A pool cleaner has to right itself under water, and this weight does half of that work. It should have a mass of at least 110 g.

It lies between two plastic cups that close on each other. Measured from its middle along the common axis, the cups' screw bosses reach to 15 mm on each side, and the round space between them is 29.5 mm across. The cups can be given jaws to suit the weight's outline. An M4 x 16 screw comes in on the axis from each end, its head seated 24 mm from the middle. The screws clamp the cups against the weight, which must not spin while they are driven.

The cups are not sealed, so chlorinated water gets in. Price matters more than looks. We need 60,000 a year.

The cheapest way to a metal slug is to saw it from bar. Round bar would fill the space best but would turn with the screws; hexagon bar has flats for the cups to hold. At 25 mm across flats it measures 28.9 mm over the corners and goes into the 29.5 mm space.

Cut to 30 mm it fits between the bosses and holds 0.866 x 25² x 30 = 16.2 cm³. Less the holes that is 15.9 cm³, or 127 g at 8 g/cm³. Plain steel would rust in this water, so the bar is 316.

Each screw ends 8 mm from the middle, so 7 mm of it is in the weight. I tap 9.5 mm deep in a 12 mm drilling, so the screw cannot bottom before it clamps. A 5 mm countersink leads the thread in. There is no turning.

CAD program (FreeCAD, mm):

```python
"""Ballast."""

import math

import FreeCAD as App
import Part
from FreeCAD import Vector

BALLAST_AF = 25
BALLAST_L = 30
BALLAST_TAP, BALLAST_DRILL, BALLAST_SINK = 9.5, 12, 5


def turned(points):
    """A solid of revolution through (radius, height) points."""
    section = [Vector(r, 0, z) for r, z in points]
    face = Part.Face(Part.makePolygon(section + section[:1]))
    return face.revolve(Vector(0, 0, 0), Vector(0, 0, 1), 360)


corner = BALLAST_AF / 2 / math.cos(math.radians(30))
hexagon = [
    Vector(corner * math.cos(math.radians(60 * k)), corner * math.sin(math.radians(60 * k)), -BALLAST_L / 2)
    for k in range(6)
]
p = Part.Face(Part.makePolygon(hexagon + hexagon[:1])).extrude(Vector(0, 0, BALLAST_L))

hole = turned([(0, 0), (BALLAST_SINK / 2, 0), (2, 2 - BALLAST_SINK / 2), (2, -BALLAST_TAP), (1.65, -BALLAST_TAP), (1.65, -BALLAST_DRILL), (0, -BALLAST_DRILL - 1)])
hole.translate(Vector(0, 0, BALLAST_L / 2))
for side in (0, 180):
    p = p.cut(hole.rotated(Vector(0, 0, 0), Vector(1, 0, 0), side))

result = p
Part.show(result)
```
